Two of these, hinged together below and drawn up by one bolt on top, hold a pump's casing to its motor bracket. The datum is the pump's axis and the mid-plane of the joint.
- Rims to be held: 79 mm outside radius and 10.2 mm wide there. Both outer faces slope 20° from square and widen toward the axis. The casing's face is flat from 75.3 to 77.0 mm radius.
- Load: 10 bar pushes the rims apart with 19 kN.
- Bolt pull: 3.3 kN.
- Lugs and hinge loops, curved to 83.5 mm radius, are welded on the outside.
- The halves must never meet before the rims are tight; leave at least 10 mm in all between their ends.
- Damp rooms, visible surface. 40,000 a year.

The band works as a wedge: pulled inward, its sloping sides press the rims together. Each half is pressed from 3 mm 304 strip to one V-shaped section all round.

The inside of the crown lies at 80.5 mm radius, 1.5 mm off the rims, so that only the flanks touch. For this the outer edge of the bracket's rim can't stay sharp: it would run 0.04 mm into the 3 mm inside bend. The bracket's designer is asked to break it by 1 mm along each face when the rim is turned. The rim's flank then ends at 79 - 1 × cos 20° = 78.06 mm radius, 0.47 mm short of the bend, which begins at 78.53 mm. A break of 0.5 mm would end right at the bend, with nothing left for tolerances. The bracket's flank still reaches farther out than the casing's flat. The flanks reach in to 75.4 mm radius and use nearly the whole flat of the casing's rim.

The thickness comes from bending. The 19 kN is 39 N per millimetre of rim, acting about 5.8 mm inside the crown's mid-line. Taken as a plain strip, 3 mm sheet sees about 165 MPa with the direct pull included. With 2 mm it would be over 300 MPa, beyond the 215 MPa yield of soft 304.

Each half spans 174°. The two gaps add up to 12°, or 17 mm, which leaves room to tighten.

The part in FreeCAD (millimetres):

```python
"""Clamp band half."""

import FreeCAD as App
import Part
from FreeCAD import Vector
from math import cos, radians, sin, tan

CLAMP_X, RIM_X, RIM_R, SKIRT, FLANK = 174, 174, 79, 3.1, 20
BAND_R, BAND_T, BAND_LIP_R, BAND_ARC = 83.5, 3, 75.4, 174
COVER_T = 2
SLOPE = tan(radians(FLANK))
RIM_HALF = CLAMP_X - RIM_X + COVER_T + SKIRT


def sheet_face(bend_r, bend_z, radius, lip_z):
    """One face of the sheet in section, from the lower lip to the upper one."""
    turn = radians(90 - FLANK)
    upper = [
        Vector(bend_r + radius * cos(a), 0, bend_z + radius * sin(a))
        for a in (0, turn / 2, turn)
    ] + [Vector(BAND_LIP_R, 0, lip_z)]
    lower = [Vector(p.x, 0, -p.z) for p in upper]
    return [
        Part.LineSegment(lower[3], lower[2]).toShape(),
        Part.Arc(lower[2], lower[1], lower[0]).toShape(),
        Part.LineSegment(lower[0], upper[0]).toShape(),
        Part.Arc(upper[0], upper[1], upper[2]).toShape(),
        Part.LineSegment(upper[2], upper[3]).toShape(),
    ]


def band_section():
    crown = BAND_R - BAND_T
    corner_z = RIM_HALF + (RIM_R - crown) * SLOPE
    # the bends of both faces share their centres
    bend_r = crown - BAND_T
    bend_z = corner_z - BAND_T * tan(radians(90 - FLANK) / 2)
    inner_z = RIM_HALF + (RIM_R - BAND_LIP_R) * SLOPE
    outer_z = inner_z + BAND_T / cos(radians(FLANK))
    inner = sheet_face(bend_r, bend_z, BAND_T, inner_z)
    outer = sheet_face(bend_r, bend_z, 2 * BAND_T, outer_z)
    lower_lip, upper_lip = [
        Part.LineSegment(
            Vector(BAND_LIP_R, 0, side * inner_z),
            Vector(BAND_LIP_R, 0, side * outer_z),
        ).toShape()
        for side in (-1, 1)
    ]
    return Part.Face(Part.Wire(inner + [upper_lip] + outer[::-1] + [lower_lip]))


section = band_section().rotated(Vector(0, 0, 0), Vector(0, 0, 1), -BAND_ARC / 2)
band = section.revolve(Vector(0, 0, 0), Vector(0, 0, 1), BAND_ARC)

result = band
Part.show(result)
```
